This cross screw holds a cutter's jaw head in its aluminium fork, and with its nut it is the only fastener a setter undoes to change jaws. From the seat under its head, it passes an ear 4.9 mm thick, a 12.2 mm gap that holds the jaws' hollow pivot, and a second ear that ends at 24 mm. Ears and pivot are all bored 5 mm. A 0.5 mm lock washer and a 3.2 mm M4 nut follow. The seat is a recess 9.5 mm wide and 2 mm deep. The jaws push across the screw with 680 N, and with blows estimated at 3.3 kN when a sprue snaps. The loose head may sit slightly off line when the screw goes in. Oil mist and plastic dust surround it; 2,000 are used yearly.

The screw works as a pin first, so a plain shank, not a thread, has to lie in both ears. I turn it from tempered 42CrMo4 bar, then slot it and zinc-plate it.

The shank is 4.95 mm in diameter and 21 mm long. It bears on 3.9 mm of the second ear and ends 3 mm short of its outer face, so the nut clamps the ears and not the shank's shoulder. In double shear a 3.3 kN blow gives 3,300/38.5 = 86 MPa. Bending is the harder load. I count the shank as a loose pin, borne at the middle of its hold in each ear, 16.6 mm apart, with the blow spread over the 9.3 mm of the pivot that is bored 5 mm. That gives 3,300 × (16.6/4 − 9.3/8) = 9,860 N mm, or 9,860/11.9 = 829 MPa. The count is cautious, as the stiff pivot helps to keep the shank straight, but it leaves little in hand: the bar must be tempered to a yield point of at least 900 MPa. The sum covers a single blow, not fatigue from many, and every snapped sprue brings one. From 0 to 829 MPa, the stress swings 415 MPa either side of its mean. Bar with a tensile strength of 1,100 MPa bears about 550 × (1 − 415/1,100) = 342 MPa for long, so by this cautious count the shank would crack in time. Before release, screws must run a million cuts in the tool, on the toughest sprue it is sold for. If one cracks, the shank and the bores of ears and pivot must grow by 1 mm, which brings 829 MPa down to 9,860/20.7 = 476 MPa, a swing of 238 MPa that the bar bears.

A 1.2 mm taper leads from the shank down to the M4 end and draws the jaws' pivot into line as the screw is pushed through. The thread covers the last 5.3 mm. At 28.5 mm under the head, the screw stands 0.8 mm out of the nut.

The head is 8.5 mm across, to fit the recess, and 3 mm high. Its slot is 1.2 mm wide and 1.4 mm deep, for an ordinary screwdriver.

CAD program (build123d, mm):

```python
"""Pivot screw."""

from build123d import *

M4 = 4
LEAD_IN = 0.5
PIVOT_D = 5  # reamed
PIVOT_HEAD_D, PIVOT_HEAD_H, PIVOT_SLOT_W, PIVOT_SLOT_DEPTH = 8.5, 3, 1.2, 1.4
PIVOT_L, PIVOT_SHANK_L, PIVOT_PLAY = 28.5, 21, 0.05  # the shank ends inside the far ear, so head and nut clamp the ears
PIVOT_TAPER_L = 1.2
DOWN = (Align.CENTER, Align.CENTER, Align.MAX)


def spun(outline):
    """A half section of (radius, z) corners, to revolve about Z."""
    with BuildSketch(Plane.XZ) as section:
        Polygon(*outline, align=None)
    return section.sketch


head, shank, end = PIVOT_HEAD_D / 2, (PIVOT_D - PIVOT_PLAY) / 2, -PIVOT_L
with BuildPart() as screw:
    revolve(spun([(0, PIVOT_HEAD_H), (head - LEAD_IN, PIVOT_HEAD_H), (head, PIVOT_HEAD_H - LEAD_IN), (head, 0), (shank, 0), (shank, -PIVOT_SHANK_L),
                  (M4 / 2, -PIVOT_SHANK_L - PIVOT_TAPER_L), (M4 / 2, end + LEAD_IN), (M4 / 2 - LEAD_IN, end), (0, end)]), Axis.Z)
    with Locations((0, 0, PIVOT_HEAD_H)):
        Box(PIVOT_HEAD_D + 1, PIVOT_SLOT_W, PIVOT_SLOT_DEPTH, align=DOWN, mode=Mode.SUBTRACT)

result = screw.part
```
